Pupils change the 9 V block battery of a small robot car by hand, sliding it in from the rear, and this part has to hold it while the car starts, stops and reverses. The datum is the point on the chassis plate's top under the battery's middle. The battery's body is 46 mm long, 24.5 to 26.5 mm wide and up to 17.5 mm high, weighs 45 g and has its studs at the rear. The plate, 2.5 mm thick, offers M3 holes 18 mm to each side and a 10 mm hole centred 29 mm behind. Two motors close in from the sides to 16 mm from the middle line, and their 10 mm wide shaft ends to 15 mm, between 8 mm ahead and 12 mm behind, 3 mm above the plate; a circuit board lies 30 mm above it. We make 3,000 cars a year.

Holding batteries that differ by 2 mm in width calls for a spring, so the clip is one piece of 0.3 mm stainless spring strip. Laser cutting the blank avoids a blanking die at 3,000 a year; the flanges are then formed.

Four jaws, 10 mm wide, stand at the battery's ends and leave 26 mm between them for the motors. They are formed further in than they sit, 23 mm apart when free. The widest battery spreads each by 1.75 mm, which takes 3 x 193,000 x 0.3 x 1.75 / (2 x 16²) = 590 MPa, within reach of spring-hard strip, and gives about 6 N a jaw. Their tops turn in over the battery.

A ramp dips into the plate's hole, so the battery's edge rides up onto the floor. Flared ears lead it past the front jaws to a stop. Ears on the rear jaws then close 0.8 mm in behind it, and their flared ends let a finger spread them. These ears sit 12 mm up the jaws, where the free jaws are about 24 mm apart, so in passing them the widest battery spreads each rear jaw there by (26.5 - 24) / 2 + 0.8 = 2.05 mm. By the same sum that takes 3 x 193,000 x 0.3 x 2.05 / (2 x 12²) = 1,240 MPa. Even full-hard 301 has a proof stress of only about 965 MPa, so the rear jaws as drawn may stay bent. The strip must come down to 0.2 mm, which lowers the peak to about 820 MPa and still grips the widest battery, which weighs 0.44 N, with about 1.7 N a jaw. It must also be full-hard; half-hard, at about 760 MPa, would stay bent. Two lugs take the screws.

CAD program (CadQuery, mm):

```python
"""Battery clip. The battery slides up the ramp and between four jaws to the stop; the ears of the rear jaws then close behind it."""

import math
import cadquery as cq

plate_hole_d = 3.4
battery_l = 46
clip_t, clip_bend_r, clip_corner_r, clip_floor_w = 0.3, 1.2, 1, 24.8
clip_front, clip_rear, clip_hole_y, clip_lug_w = -battery_l / 2 - 0.15, battery_l / 2 + 4, 18, 8
jaw_w = 10
jaw_legs = [(92, 16), (88, 1.5)]
ear_w, ear_at, flare_legs, catch_legs = 4, 12, [(-25, 5)], [(30, 0.8), (-55, 8)]
stop_w, stop_legs = 20, [(105, 5)]
ramp_w, ramp_legs = 6, [(-20, 4.5)]
jaws = [(end * (battery_l - jaw_w) / 2, ear_legs) for end, ear_legs in ((-1, flare_legs), (1, catch_legs))]


def both_sides(*points):
    return [(x, side * y) for side in (-1, 1) for x, y in points]


def clip_flange(root, width, legs):
    """Bends and straights that grow along x from an edge of the sheet; a positive bend turns toward z. Gives the solid, and where its first straight begins."""
    pieces, straights = [], []
    for n, (angle, length) in enumerate(legs, 1):
        r = math.copysign(clip_bend_r + clip_t / 2, angle)
        bend = cq.Workplane("YZ").rect(width, clip_t).revolve(abs(angle), (0, r), (-r, r))
        pieces.append(bend.val().moved(root))
        straights.append(root * cq.Location((0, 0, r), (0, 1, 0), -angle) * cq.Location((0, 0, -r)))
        leg = cq.Workplane("XY").box(length, width, clip_t, centered=(False, True, True))
        if n == len(legs):
            leg = leg.edges("|Z and >X").fillet(clip_corner_r)
        pieces.append(leg.val().moved(straights[-1]))
        root = straights[-1] * cq.Location((length, 0, 0))
    return pieces[0].fuse(*pieces[1:]), straights[0]


def clip_floor():
    half = clip_floor_w / 2
    lug = cq.Workplane("XY").slot2D(2 * clip_hole_y + clip_lug_w, clip_lug_w, 90).extrude(clip_t)
    return (
        cq.Workplane("XY")
        .polyline([(clip_front, -half), (battery_l / 2, -half), (clip_rear, -ramp_w / 2), (clip_rear, ramp_w / 2), (battery_l / 2, half), (clip_front, half)])
        .close()
        .extrude(clip_t)
        .union(lug)
        .edges("|Z")
        .filter(lambda e: abs(e.Center().x) < clip_lug_w and abs(abs(e.Center().y) - half) < 0.01)
        .fillet(clip_corner_r)
        .faces(">Z")
        .workplane(origin=(0, 0, 0))
        .pushPoints(both_sides((0, clip_hole_y)))
        .hole(plate_hole_d)
    )


middle = cq.Location((0, 0, clip_t / 2))
clip = clip_floor()
clip = clip.union(clip_flange(middle * cq.Location((clip_front, 0, 0), (0, 0, 1), 180), stop_w, stop_legs)[0])
clip = clip.union(clip_flange(middle * cq.Location((clip_rear, 0, 0)), ramp_w, ramp_legs)[0])
for side in (-1, 1):
    for x, ear_legs in jaws:
        jaw, wall = clip_flange(middle * cq.Location((x, side * clip_floor_w / 2, 0), (0, 0, 1), 90 * side), jaw_w, jaw_legs)
        ear = clip_flange(wall * cq.Location((ear_at, -side * jaw_w / 2, 0), (0, 0, 1), -90 * side), ear_w, ear_legs)[0]
        clip = clip.union(jaw).union(ear)

result = clip
```
